This is one side wall of a robot station's control cabinet, the one with the service door. Datum: the lift's axis (x, negative toward the operator) and the floor.

- Stands on the base, 130 mm high, with M5 threads at x = -668, -300 and 78, 14 mm outside the wall's outer face.
- Front: a folded hood, its face at x = -708, which slopes back at 50° from 878 mm high to 1,128. Its top runs level to x = -330; its back drops from there to 980 mm, and slants to the deck's front edge at x = -255. The corner between hood and side is to be bevelled by 22 mm, and is joined for good.
- Rear: a removable cover begins at x = 100.5. The deck lies on top at 905 mm, behind the console.
- Door: a flat plate 428 × 628 mm centred at x = -460, 480 high, with M4 screws at ±202 and 0, ±270, and two M4 hanging pins at ±202, +200.
- Units up to 290 × 200 mm pass through the doorway.
- One M4 earth stud. 300 a year.
- The station is rated IP32: nothing 2.5 mm thick or more may get in.

One blank of 2 mm DC01, laser cut and folded, gives the whole wall, with all holes in it before the first bend.

The bevel comes from two flanges along the front and the slope, folded by 45°. They meet the hood's edge for welding, and stiffen the two edges that they are folded from. At the bottom a 22 mm flange turns outward, so the M5 screws are driven from outside; its holes are 6 mm, to let the welded cabinet settle on its threads.

At the front corner the bevel's flange, and the 3 mm of wall beside it, reach down past the foot flange's bend to 1 mm above the base. If they ended level with the top of that bend, they would leave a slit 4 mm high and about 35 mm long, and miss IP32 by 1.5 mm. The 1 mm that remains lets the foot flange bear on the base first. A relief cut, also 1 mm wide, parts the corner from the foot flange, so that each folds freely.

The doorway is 380 × 580 mm, which passes the largest unit and leaves the door 24 mm of lap all round. Its corners are rounded by 10.

A thread in 2 mm sheet would have fewer than three turns of M4. The eight door screws and pins therefore get 5.4 mm holes for self-clinching nuts. The earth stud has a plain 4.5 mm hole beside the doorway.

The model, in CadQuery:

```python
"""The wall with the door, drawn flat: y is the height above the floor, the outer face is z = 0, and the cabinet lies toward +z."""

import math
import cadquery as cq

CLEAR = {3: 3.4, 4: 4.5, 5: 5.5, 6: 6.6, 8: 9, 10: 11, 12: 13.5, 16: 17.5}
CLINCH_HOLE = 5.4  # self-clinching nut M4
BASE_TOP = 130
CAB_FRONT = -708
CAB_SEAM = 100
DECK_TOP, CONSOLE_TOP, CONSOLE_BACK = 905, 1128, -330
SLOPE_FOOT, SLOPE, COVE, EDGE_CHAMFER = 878, 50, 75, 22
SHEET, SHEET_BEND, SEAM = 2, 2, 1
SLOPE_LONG = (CONSOLE_TOP - SLOPE_FOOT) / math.sin(math.radians(SLOPE))
SLOPE_HEAD = CAB_FRONT + SLOPE_LONG * math.cos(math.radians(SLOPE))
DECK_FRONT = CONSOLE_BACK + COVE
SKIRT, SKIRT_HOLE = 22, 14  # the foot flange stands out so far, and its screws so far
SIDE_SCREW_X = (-668, -300, 78)
DOOR_AT, DOOR_OPENING, DOOR_LAP = (-460, 480), (380, 580), 24
DOOR_SCREWS = [(u * (DOOR_OPENING[0] + DOOR_LAP) / 2, v * (DOOR_OPENING[1] / 2 - 20)) for u in (-1, 1) for v in (-1, 0, 1)]
DOOR_PINS = [(u * (DOOR_OPENING[0] + DOOR_LAP) / 2, 200) for u in (-1, 1)]
SIDE_EARTH = (-120, 180)


def flange(a, b, thick, radius, angle, leg, lean=(0, 0)):
    """A leg bent off the edge a-b of a sheet that lies left of it, below z = 0; lean lengthens its tip at a and b."""
    long = math.dist(a, b)
    edge = cq.Plane((b[0], b[1], -thick), (a[0] - b[0], a[1] - b[1], 0), (0, 0, 1))
    lift = thick + radius if angle > 0 else -radius
    bend = (
        cq.Workplane(cq.Plane(edge.origin, edge.xDir, edge.yDir * -1))
        .rect(long, thick, centered=False)
        .revolve(abs(angle), (0, lift), (math.copysign(1, angle), lift))
    )
    tip = (
        cq.Workplane(edge)
        .polyline([(0, 0), (long, 0), (long + lean[0], leg), (-lean[1], leg)])
        .close()
        .extrude(thick)
        .rotate(edge.toWorldCoords((0, 0, lift)), edge.toWorldCoords((1, 0, lift)), angle)
    )
    return bend.union(tip)


CORNER = SHEET + SHEET_BEND

slope, setback = math.radians(SLOPE), CORNER * math.tan(math.pi / 8)
inset, knee = EDGE_CHAMFER + setback, math.tan((math.pi / 2 - slope) / 2)
foot, front = BASE_TOP + CORNER, CAB_FRONT + inset
shoulder, head = (front, SLOPE_FOOT - inset * knee), (SLOPE_HEAD + inset / math.sin(slope), CONSOLE_TOP)
start, end = (front + 2 * SHEET, foot), (CAB_SEAM - SEAM / 2, foot)
toe, relief = BASE_TOP + SEAM, start[0] - SEAM  # the front corner reaches down to the toe, and a relief cut parts it from the foot flange
leg, reach = EDGE_CHAMFER * math.sqrt(2) - setback, EDGE_CHAMFER - setback / math.sqrt(2)

panel = (
    cq.Workplane("XY")
    .polyline([
        (front, toe), (relief, toe), (relief, foot), end,
        (end[0], DECK_TOP - SHEET), (DECK_FRONT, DECK_TOP - SHEET), (DECK_FRONT, DECK_TOP),
        (CONSOLE_BACK, DECK_TOP + COVE), (CONSOLE_BACK, CONSOLE_TOP), head, shoulder,
    ])
    .close()
    .extrude(-SHEET)
)
panel = panel.union(flange((front, shoulder[1] - SEAM), (front, toe), SHEET, SHEET_BEND, -45, leg, (reach * knee, 0)))
panel = panel.union(flange(
    (head[0] - CORNER * math.cos(slope), head[1] - CORNER * math.sin(slope)),
    (front + SEAM * math.cos(slope), shoulder[1] + SEAM * math.sin(slope)),
    SHEET, SHEET_BEND, -45, leg, (-reach / math.tan(slope), reach * knee),
))
panel = panel.union(flange(start, end, SHEET, SHEET_BEND, 90, SKIRT - SHEET_BEND))

skirt_holes = (
    cq.Workplane("XZ", origin=(0, BASE_TOP, 0))
    .pushPoints([(x, SKIRT_HOLE) for x in SIDE_SCREW_X])
    .circle((CLEAR[5] + 0.5) / 2)
    .extrude(-CORNER)
)
opening = cq.Workplane("XY").center(*DOOR_AT).rect(*DOOR_OPENING).extrude(-SHEET).edges("|Z").fillet(10)
door_holes = (
    cq.Workplane("XY")
    .center(*DOOR_AT)
    .pushPoints(DOOR_SCREWS + DOOR_PINS)
    .circle(CLINCH_HOLE / 2)
    .extrude(-SHEET)
)
earth_hole = cq.Workplane("XY").center(*SIDE_EARTH).circle(CLEAR[4] / 2).extrude(-SHEET)
panel = panel.cut(skirt_holes).cut(opening).cut(door_holes).cut(earth_hole)

result = panel.mirror("XY")
```
